An arm joint of a lamp turns on this part, which also clamps it. Measured from the outer face of a 12 mm washer, on which its head rests, it passes a round 6.2 mm hole in the moving cup down to 12.3 mm. From 12.9 to 22.1 mm it passes the other cup, whose hole has flats 5.15 mm apart. Beyond that come disc springs, 2.4 or 2.85 mm high, and an M6 wing nut 7.8 mm high. The clamp force is 730 N, and 930 N if the springs are pressed flat. Fingers set the nut with about 1 N·m, with no tool on the head, and swinging the arm must not loosen it. Both ends are in view. Dry room, 8,000 a year.

Nothing may hold the head, so the shank itself has to be keyed. Two flats, 5 mm apart, run from 12 mm under the head to the tip and fit the flatted hole. Bolt, springs and nut then stay with one cup, and the swinging arm slips under the greased head instead of turning the nut.

The length is 33 mm, which ends the bolt 0.25 to 0.7 mm past the nut. The M6 thread covers the last 12 mm and so starts 1.1 mm inside the flatted hole, leaving room to tighten as the joint wears. The flats do not reach the thread's root, whose 17.9 mm² carries 930 N at 52 MPa.

The head is a low dome, 9 mm across and 2 mm high, with no slot to spoil it.

It is turned from free-cutting steel 11SMnPb30, the flats are milled, and it is tumbled and chromed.

CAD program (FreeCAD, mm):

```python
"""Pivot bolt."""

import FreeCAD as App
import Part
from FreeCAD import Vector

CHAMFER = 0.65
BOLT_HEAD_D, BOLT_HEAD_H = 9, 2
BOLT_D = 6
BOLT_L = 33
BOLT_FLATS = 5
BOLT_FLATS_L = 21

r = BOLT_D / 2
dome = Part.Arc(
    Vector(0, 0, BOLT_HEAD_H),
    Vector(2.1, 0, 1.7),
    Vector(BOLT_HEAD_D / 2, 0, 0.5),
).toShape()  # domed head, radius 7.5
outline = Part.makePolygon([
    Vector(BOLT_HEAD_D / 2, 0, 0.5),
    Vector(BOLT_HEAD_D / 2, 0, 0),
    Vector(r, 0, 0),
    Vector(r, 0, CHAMFER - BOLT_L),
    Vector(r - CHAMFER, 0, -BOLT_L),
    Vector(0, 0, -BOLT_L),
    Vector(0, 0, BOLT_HEAD_H),
])
profile = Part.Face(Part.Wire([dome] + outline.Edges))
bolt = profile.revolve(Vector(0, 0, 0), Vector(0, 0, 1), 360)

flats = [
    Part.makeBox(2 * BOLT_D, BOLT_D, BOLT_FLATS_L, Vector(-BOLT_D, y, -BOLT_L))
    for y in (BOLT_FLATS / 2, -BOLT_FLATS / 2 - BOLT_D)
]

result = bolt.cut(flats)
Part.show(result)
```
